This panel closes the top of a chest of drawers, ties its uprights together and carries 700 N, spread evenly, with no more than 1 mm of sag. Measure from the middle of its underside, x to the right and y to the rear.

Four solid-wood uprights, 18 mm thick with upright grain, meet the underside at x = ±162 and ±486. The outer two run from y = -200 to 200 and the panel ends flush with them, 990 mm wide. With the seasons the uprights change 0.7 % in depth.

The back is a square-cornered board. Its 12 mm flange lies between y = 183 and 195, is 977 mm wide and rises 11.5 mm above the underside. It has 4 mm screw holes at x = ±135 and ±405, 6 mm above the underside.

Owners must be able to sand and refinish the panel. We need 500 a year.

A surface to be sanded again and again should be solid, so I use edge-glued teak, 18 mm thick, stained and lacquered. The grain runs along x. The panel then changes depth with the uprights, and the glued joints are not sheared. With supports 324 mm apart, 700 N sags it only about 0.05 mm.

Each upright gets four 8 mm dowel holes in the underside. They are 12 mm deep, so 6 mm of wood stays above them and nothing shows.

A rebate along the rear edge, 17 mm wide and 12 mm deep, takes the flange and sets it 5 mm in. It stops short of the panel's ends. A round cutter cannot leave square corners, so the rebate ends in reliefs of 5 mm radius, which the outer uprights cover. Pilots of 2.5 mm in its ledge meet the back's four holes.

The panel is routed from both faces, then drilled from the rear. The upper edges and the corners are eased to 1.5 mm.

The model, in CadQuery:

```python
"""Top, drawn upside down: its underside lies on z = 0 and faces +z, y runs to the rear and x to the left."""

import cadquery as cq

WIDTH = 990
DEPTH = 400
PANEL = 18
EASE = 1.5  # radius of the outer edges; all others are broken by sanding and drawn sharp
OPEN_W = (WIDTH - 4 * PANEL) / 3
INNER_W = WIDTH - 2 * PANEL
REAR_Y = DEPTH / 2
DIVIDERS = [k * (OPEN_W + PANEL) / 2 for k in (-1, 1)]
WALLS = [-(WIDTH - PANEL) / 2, *DIVIDERS, (WIDTH - PANEL) / 2]
CORNER = 5  # radius of the router cutter
CASE_DOWEL = 8
CASE_DOWEL_FACE = 11  # its length in a panel's face
CASE_DOWELS = (-160, -64, 48, 144)
GLUE_ROOM = 1  # under each end of a dowel
FLANGE_T = 12
BACK_SET = 5
REBATE = 12
BACK_OUT = REAR_Y - BACK_SET
LEDGE_Y = BACK_OUT - FLANGE_T
BACK_SCREWS_X = (-405, -135, 135, 405)  # into the rebate's ledge
BACK_SCREW = dict(d=3.5, length=40, head=7, head_h=2.6, pilot=2.5)  # pan head
TIP_ROOM = 0.5  # under a screw's point
DECK_DOWELS = [(x, y) for x in WALLS for y in CASE_DOWELS]


def pilot(screw, grip):
    """Diameter and depth of the pilot hole for a screw that first passes so much."""
    return screw["pilot"], screw["length"] - grip + TIP_ROOM


BACK_PILOT_D, BACK_PILOT_DEPTH = pilot(BACK_SCREW, FLANGE_T)

REBATE_END = INNER_W / 2 + REBATE - CORNER  # the cutter's centre

# edge-glued boards
panel = (
    cq.Workplane("XY", origin=(0, 0, -PANEL))
    .box(WIDTH, DEPTH, PANEL, centered=(True, True, False))
    .edges("|Z or <Z")
    .fillet(EASE)
)

# rebate, with reliefs for the back's square corners, covered by the sides
panel = (
    panel.copyWorkplane(cq.Workplane("XY"))
    .moveTo(-REBATE_END - CORNER, LEDGE_Y)
    .threePointArc((-REBATE_END, LEDGE_Y - CORNER), (-REBATE_END + CORNER, LEDGE_Y))
    .lineTo(REBATE_END - CORNER, LEDGE_Y)
    .threePointArc((REBATE_END, LEDGE_Y - CORNER), (REBATE_END + CORNER, LEDGE_Y))
    .lineTo(REBATE_END + CORNER, REAR_Y)
    .lineTo(-REBATE_END - CORNER, REAR_Y)
    .close()
    .cutBlind(-REBATE)
)

panel = (
    panel.copyWorkplane(cq.Workplane("XY"))
    .pushPoints(DECK_DOWELS)
    .hole(CASE_DOWEL, CASE_DOWEL_FACE + GLUE_ROOM)
)

# where the back's screws enter the panel's rear edge
panel = (
    panel.copyWorkplane(cq.Workplane("XZ", origin=(0, LEDGE_Y, -REBATE / 2)))
    .pushPoints([(x, 0) for x in BACK_SCREWS_X])
    .circle(BACK_PILOT_D / 2)
    .cutBlind(BACK_PILOT_DEPTH)
)

result = panel
```
